The shaft of a 5000 rpm servo motor. Stations run rearward from the mounting face.

- Drive end: 16 mm k6, from -40 mm, with an M5 centre hole 12.5 mm deep. A coupling must stop before it reaches the motor's nose at -2.7.
- Seal lip: runs on 17 mm, near station 1, for 20,000 hours.
- Bearings: 6205 (25 mm bore) at 8.5 to 23.5, held both ways, with a 25 × 1.2 circlip in front; 6202 (15 mm bore) at 130 to 141.
- Rotor: hubs of 20 mm bore at 36.9 to 113.1, a 3 mm ring at each end, all pressed on from the rear; 6 × 4 × 70 key, top 11.5 mm from the axis; 20 × 1.2 circlip behind.
- Encoder: 1:10 cone, 9.25 mm at station 142, drawn in by an M4 screw reaching station 123.
- Loads: 440 N across at -20, 11.1 N m, 500 N end push.
- 12,000 a year.

Everything on the rotor side goes on from the rear, so the diameters step down that way: a 30 mm collar, 20 mm for the hubs, a 19 mm neck and 15 mm for the rear bearing. The collar stops the front bearing on one side and the rotor on the other.

Bending is worst where the 17 mm journal meets the bearing seat: 440 N × 25.4 mm / 482 mm³ = 23 MPa. Plain C45 carries that easily, and it can be hardened locally. The seal's track is induction hardened and ground so that the lip does not wear a groove.

The shaft is turned from both ends, and the seats are ground. At -3.7 mm a step to 16.6 mm stops a coupling 1 mm ahead of the nose, with a 15.7 mm relief in front so that the wheel can run out. The keyseat is 2.5 mm deep. The rear end has the cone, 10 mm deep, and an M4 hole to station 121.

CAD program (CadQuery, mm):

```python
"""Shaft."""

from math import radians, tan
import cadquery as cq

PRESS = 0.02
BEARING_PRESS = 0.01
END_K6 = 0.006
LEAD_IN = 0.5
FRONT_BEARING, FRONT_BEARING_AT = (25, 33.6, 52, 15), 8.5  # 6205
REAR_BEARING, REAR_BEARING_AT = (15, 21.4, 35, 11), 130  # 6202
SHAFT_RING = (23.9, 1.3, 1.2)  # DIN 471 25 x 1.2
FRONT_BEARING_END = FRONT_BEARING_AT + FRONT_BEARING[3]
STACK_L = 76
STACK_AT = 37
STACK_MIDDLE = STACK_AT + STACK_L / 2
HUBS = 3
HUB_L = 25.4
HUB_BORE = 20
BALANCE_T, HUBS_PLAY = 3, 0.3
ROTOR_RING = (19, 1.3, 1.2)  # DIN 471 20 x 1.2
KEY_W = 6
KEY_L = 70
KEY_SEAT = 2.5
KEYSEAT_L = KEY_L + 0.2
HUBS_AT = STACK_MIDDLE - HUBS * HUB_L / 2
HUBS_END = HUBS_AT + HUBS * HUB_L
SHAFT_D, SHAFT_OUT, SHAFT_CHAMFER = 16, 40, 0.8
JOURNAL_D, RAMP_L = 17, 0.8
SHOULDER_D, SHOULDER_AT, RELIEF_D, RELIEF_W = 16.6, -3.7, 15.7, 1  # a coupling stops here, 1 ahead of the motor's nose
CENTRE_THREAD, CENTRE_DEPTH, CENTRE_SINK = 5, 12.5, 6.4
SEAT_AT, COLLAR_D, NECK_D, SHAFT_END = 5.4, 30, 19, 142
CONE_D, CONE_TAPER, CONE_DEPTH, DRAW_THREAD_DEPTH = 9.25, 0.1, 10, 21  # the encoder's 1:10 cone
COLLAR_END = HUBS_AT - BALANCE_T
ROTOR_RING_AT = HUBS_END + BALANCE_T + HUBS_PLAY
NECK_AT = ROTOR_RING_AT + ROTOR_RING[1] + 3


def section(*points):
    """Half a section revolved about z, from (diameter, z)."""
    return (
        cq.Workplane("XZ")
        .polyline([(d / 2, z) for d, z in points])
        .close()
        .revolve(360, (0, 0, 0), (0, 1, 0))
    )


def band(inside, outside, z0, z1):
    return section((inside, z0), (outside, z0), (outside, z1), (inside, z1))


def bore(points):
    return section((0, points[0][1]), *points, (0, points[-1][1]))


def shaft_profile():
    """(diameter, station) from the drive end to the encoder end."""
    end = SHAFT_D + END_K6
    front, rear, seat = FRONT_BEARING[0] + BEARING_PRESS, REAR_BEARING[0] + BEARING_PRESS, HUB_BORE + PRESS
    lead = LEAD_IN
    return [(SHAFT_D - 2 * SHAFT_CHAMFER, -SHAFT_OUT), (end, SHAFT_CHAMFER - SHAFT_OUT), (end, SHOULDER_AT),
            (SHOULDER_D, SHOULDER_AT), (JOURNAL_D, SHOULDER_AT + RAMP_L), (JOURNAL_D, SEAT_AT),
            (front - 2 * lead, SEAT_AT), (front, SEAT_AT + lead), (front, FRONT_BEARING_END), (COLLAR_D, FRONT_BEARING_END),
            (COLLAR_D, COLLAR_END), (seat, COLLAR_END), (seat, NECK_AT - 2 * lead), (NECK_D, NECK_AT), (NECK_D, REAR_BEARING_AT),
            (rear, REAR_BEARING_AT), (rear, SHAFT_END - lead), (rear - 2 * lead, SHAFT_END)]


CONE_PROFILE = [(CONE_D + 0.6, SHAFT_END), (CONE_D - 0.3 * CONE_TAPER, SHAFT_END - 0.3), (CONE_D - CONE_DEPTH * CONE_TAPER, SHAFT_END - CONE_DEPTH)]

sink = (CENTRE_SINK - CENTRE_THREAD) / 2 / tan(radians(30))
keyseat = (
    cq.Workplane("YZ", origin=(HUB_BORE / 2 - KEY_SEAT, 0, STACK_MIDDLE))
    .slot2D(KEYSEAT_L, KEY_W, 90)
    .extrude(KEY_W)
)
shaft = (
    bore(shaft_profile())
    .cut(band(RELIEF_D, COLLAR_D, SHOULDER_AT - RELIEF_W, SHOULDER_AT))
    .cut(band(SHAFT_RING[0], COLLAR_D, FRONT_BEARING_AT - SHAFT_RING[1], FRONT_BEARING_AT))
    .cut(band(ROTOR_RING[0], COLLAR_D, ROTOR_RING_AT, ROTOR_RING_AT + ROTOR_RING[1]))
    .cut(bore([(CENTRE_SINK, -SHAFT_OUT), (CENTRE_THREAD, sink - SHAFT_OUT), (CENTRE_THREAD, CENTRE_DEPTH - SHAFT_OUT)]))
    .cut(bore([*CONE_PROFILE, (4, SHAFT_END - CONE_DEPTH), (4, SHAFT_END - DRAW_THREAD_DEPTH)]))
    .cut(keyseat)
)

result = shaft
```
